Operators should see from a couple of metres how far a chemical valve is open. Design the marker that rides on its stem. It also anchors one end of a seal wire, up to 2 mm thick, whose other end is tied to the handwheel 25.5 mm off the axis; so it must not turn on the stem.

Take the top of the stop nut on the stem as height 0. The stem's tip stands above it, 6 mm across, knurled and 11 mm long; it is steel and must be covered. The stem rises 8 mm from shut to open, and can go 1 mm below shut. The handwheel's top is at 11.3 when shut, with an 11.8 mm hole for the marker to pass through. There is free height up to 40. Fumes are acid. 5,000 a year.

Red PVDF stands out against a pale wheel and stands the fumes. It is injection moulded, and the bore is then drilled to size, because the press fit depends on it.

That bore is 5.9 mm on the 6 mm knurl, so the ridges bite in and hold against turning and pulling. It is blind, which covers the steel. The sleeve round it is 11 mm across and passes the wheel's hole with 0.4 mm a side.

A disc 20 mm across and 1.2 mm thick sits at 12.6. That is 1.3 mm above the wheel when shut, so 0.3 mm remains if the stem is forced down. On opening, the gap grows by the full 8 mm. A tab on top, 12 mm long, 3.6 mm thick and 9 mm high, has a 3 mm eye for the wire.

The part in CadQuery (millimetres):

```python
"""Indicator. Pressed onto the stem's knurl, it rises with the stem and cannot turn, so a wire from its eye to the handwheel seals the setting."""

import cadquery as cq

DRAFT = 1
KNURL_D = 6
KNURL_L = 11
KNURL_GRIP = 0.1
NUT_TOP = 106.5
STOP_H = 9
OVERTRAVEL = 1
STOP_Z = NUT_TOP + OVERTRAVEL
INDICATOR_Z = STOP_Z + STOP_H
WHEEL_Z = 90
BOSS_H = 37.8
CAP_R, CAP_T, CAP_GAP, SLEEVE_R = 10, 1.2, OVERTRAVEL + 0.3, 5.5
TAB_L = 12
TAB_T = 3.6
TAB_H = 9
TAB_EDGE = 4
TAB_HOLE = 3
CAP_Z = WHEEL_Z + BOSS_H + CAP_GAP - INDICATOR_Z
TAB_HOLE_Z = CAP_Z + CAP_T + TAB_H - TAB_EDGE


def lathe(*points):
    """A solid of revolution from a straight-sided half section in the XZ plane."""
    return cq.Workplane("XZ").polyline(points).close().revolve(360, (0, 0, 0), (0, 1, 0))


deck, bore = CAP_Z + CAP_T, (KNURL_D - KNURL_GRIP) / 2
tab = (
    cq.Workplane("XY", origin=(0, 0, deck - 0.5))
    .rect(TAB_L, TAB_T)
    .extrude(TAB_H + 0.5, taper=DRAFT)
    .faces(">Z")
    .edges("|Y")
    .fillet(TAB_EDGE)
)
tab = tab.edges().filter(lambda e: abs(e.Center().y) > 1 and e.Center().z > deck).fillet(0.5)

indicator = (
    lathe((0, 0), (SLEEVE_R - 0.15, 0), (SLEEVE_R, CAP_Z), (CAP_R, CAP_Z), (CAP_R, deck), (0, deck))
    .edges(">Z")
    .fillet(0.5)
    .union(tab)
)
tab_foot = cq.selectors.BoxSelector(
    (-TAB_L / 2 - 1, -TAB_T / 2 - 1, deck - 0.1),
    (TAB_L / 2 + 1, TAB_T / 2 + 1, deck + 0.1),
    boundingbox=True,
)
indicator = (
    indicator.edges(tab_foot)
    .fillet(0.6)
    .cut(lathe((0, 0), (bore + 0.5, 0), (bore, 0.5), (bore, KNURL_L + 1), (0, KNURL_L + 2)))
    .cut(cq.Workplane("XZ", origin=(0, 0, TAB_HOLE_Z)).circle(TAB_HOLE / 2).extrude(TAB_T, both=True))
)

result = indicator
```
